This part joins the table, shaft and main bearing of an air-driven rotary table and stops the swing at both ends, 3,000 a year. From the bearing's rear face, it carries the 17 mm bore of a 5 mm wide bearing; in front, a table with a 17 mm socket 2 mm deep and four M4 screws on an 11 mm circle at 0, 82, 180 and 278° from the arm; and inside, a 5 mm shaft ending at +1 mm, with a flat 1.8 mm off the axis, opposite the arm, on which a 14 × 5 × 4 mm bar presses at −4.5 mm, drawn in by two M2.5 screws 9 mm apart. It swings 180° in a pocket 24 mm across and 13.5 mm deep, and meets 4 mm stop bolts 7.2 mm either side of the axis at −10.5 mm with about 490 N a stroke.

One piece runs from the table's seat to the bolts, so the table's blow doesn't pass through the clamp on the shaft. C45 lets the arm be induction hardened while the threads stay soft; nickel plating protects it.

The turned blank has a 17.01 mm seat, pressed into the bearing, and a 16.96 mm spigot that centres the table. Behind the bearing a 19.5 mm shoulder backs the inner ring.

The arm reaches 11.5 mm from the axis and ends at −13 mm, so it clears the pocket by 0.5 mm. It is 7 mm wide where the bolts strike. Beside the shaft it widens to 10 mm, because part of each blow passes there into the shaft; that leaves cheeks of 2.5 mm. Milled inner corners have 0.5 mm radii; turned ones are drawn sharp, and the one at the bearing must not exceed 0.3 mm, the ring's own corner. The cheeks blend into the arm at 3.5 mm.

A flat face opens the bore 1.6 mm from the axis. The bar touches the shaft's flat first, with 0.2 mm left to pull up.

The part in CadQuery (millimetres):

```python
"""Stop lever."""

import cadquery as cq
from math import cos, radians, sin, tan

EDGE = 0.3  # lead-ins and broken edges
PITCH = {2: 0.4, 2.5: 0.45, 3: 0.5, 4: 0.7, 5: 0.8}
TAP_DRILL = {2: 1.6, 2.5: 2.05, 3: 2.5, 4: 3.3, 5: 4.2}
BOLT_M = 4
BOLT_Y = 7.2
MAIN_BORE = 17
MAIN_W = 5
SHAFT_D = 5
SLIP = 0.04
FLAT_X = -1.8
LEVER_TOP, LEVER_BOTTOM, SHOULDER_D, SEAT_FIT = 7, -13, 19.5, 0.01  # an m5 seat for the main bearing
ARM_R, ARM_W, ARM_Z, FLANK_Z, ROOT_R = 11.5, 7, -8.3, -7.5, 0.5
CHEEK_W, CHEEK_R = 10, 3.5  # the arm is wider beside the bore, where it passes each blow to the shaft
ANVIL_X = BOLT_Y - BOLT_M / 2  # its flat, hardened flanks begin here
CLAMP_M, CLAMP_Y, CLAMP_Z, CLAMP_GAP, CLAMP_THREAD = 2.5, 4.5, -4.5, 0.2, 4.6
RETAINER_W = 5
CLAMP_X, CLAMP_TOP = FLAT_X + CLAMP_GAP, CLAMP_Z + RETAINER_W / 2 + ROOT_R
TABLE_M, TABLE_PCD, TABLE_ANGLES = 4, 11, (0, 82, 180, -82)  # uneven: the table fits one way only
TABLE_THREAD = 5.6


def polar(radius, angle):
    return radius * cos(radians(angle)), radius * sin(radians(angle))


TABLE_SCREWS = [polar(TABLE_PCD / 2, a) for a in TABLE_ANGLES]


def journal(d, start, end, lead=EDGE):
    """Outline of an outside diameter, with a chamfer where it starts."""
    return [(d / 2 - lead, start), (d / 2, start + (lead if end > start else -lead)), (d / 2, end)]


def seat(d, start, end, lead=EDGE):
    """Outline of a bore, with a chamfer at its mouth."""
    return [(d / 2 + lead, start), (d / 2, start + (lead if end > start else -lead)), (d / 2, end)]


LEVER_SEAT = (journal(MAIN_BORE - SLIP, LEVER_TOP, MAIN_W - 0.1)
              + [((MAIN_BORE + SEAT_FIT) / 2, MAIN_W - EDGE), ((MAIN_BORE + SEAT_FIT) / 2, 0)])
LEVER_BLANK = journal(SHOULDER_D, 0, ARM_Z, 0.1) + journal(2 * ARM_R, ARM_Z, LEVER_BOTTOM)


def half_section(outline):
    """The section inside a turned outline, ready to revolve about z."""
    return cq.Workplane("XZ").polyline(outline).close()


def to_axis(outline):
    """The half section between an outline and the axis."""
    return half_section([(0, outline[0][1]), *outline, (0, outline[-1][1])])


def drill_depth(m, thread):
    """Full-diameter depth of the tap drill under a thread of that depth."""
    return round(thread + 1.7 * PITCH[m], 1)


def point_length(d):
    return d / 2 / tan(radians(59))


def bored(outline):
    """A hole to subtract: its mouth is at z = 0, and it runs toward -z."""
    return half_section([(0, 0), *outline]).revolve(360, (0, 0, 0), (0, 1, 0))


def through_hole(d, depth):
    return bored(seat(d, 0, EDGE - depth) + [(d / 2 + EDGE, -depth), (0, -depth)])


def tapped_hole(m, thread, lead=EDGE):
    core, depth = TAP_DRILL[m], drill_depth(m, thread)
    return bored(seat(m, 0, -thread, lead) + [(core / 2, -thread), (core / 2, -depth), (0, -depth - point_length(core))])


SMALL_LEAD = 0.15

table_hole = tapped_hole(TABLE_M, TABLE_THREAD, SMALL_LEAD).val()
table_holes = (
    cq.Workplane("XY", origin=(0, 0, LEVER_TOP))
    .pushPoints(TABLE_SCREWS)
    .eachpoint(lambda loc: table_hole.moved(loc), True)
)

clamp_hole = tapped_hole(CLAMP_M, CLAMP_THREAD, SMALL_LEAD).val()
clamp_holes = (
    cq.Workplane("ZY", origin=(CLAMP_X, 0, 0))
    .pushPoints([(CLAMP_Z, CLAMP_Y), (CLAMP_Z, -CLAMP_Y)])
    .eachpoint(lambda loc: clamp_hole.moved(loc), True)
)

# The clamp face opens the bore to the retainer; two cheeks and two flanks leave the arm
clamp_face = (
    cq.Workplane("XZ")
    .center(CLAMP_X - ARM_R / 2, CLAMP_TOP + LEVER_BOTTOM / 2)
    .rect(ARM_R, -LEVER_BOTTOM)
    .extrude(2 * ARM_R, both=True)
    .edges("|Y")
    .fillet(ROOT_R)
)
cheek_y = (CHEEK_W + ARM_R) / 2
cheeks = (
    cq.Workplane("YZ")
    .pushPoints([(y, FLANK_Z + LEVER_BOTTOM / 2) for y in (-cheek_y, cheek_y)])
    .rect(ARM_R, -LEVER_BOTTOM)
    .extrude(2 * ARM_R, both=True)
    .edges("|X")
    .fillet(ROOT_R)
)
flank_y = (ARM_W + ARM_R) / 2
flanks = (
    cq.Workplane("XY", origin=(0, 0, FLANK_Z))
    .pushPoints([(ANVIL_X - CHEEK_R + ARM_R, y) for y in (-flank_y, flank_y)])
    .rect(2 * ARM_R, ARM_R)
    .extrude(LEVER_BOTTOM)
    .edges("|Z")
    .fillet(CHEEK_R)
    .faces(">Z")
    .edges()
    .fillet(ROOT_R)
)

result = (
    to_axis(LEVER_SEAT + LEVER_BLANK)
    .revolve(360, (0, 0, 0), (0, 1, 0))
    .cut(through_hole(SHAFT_D, LEVER_TOP - LEVER_BOTTOM).translate((0, 0, LEVER_TOP)))
    .cut(table_holes)
    .cut(clamp_face)
    .cut(cheeks)
    .cut(flanks)
    .cut(clamp_holes)
)
```
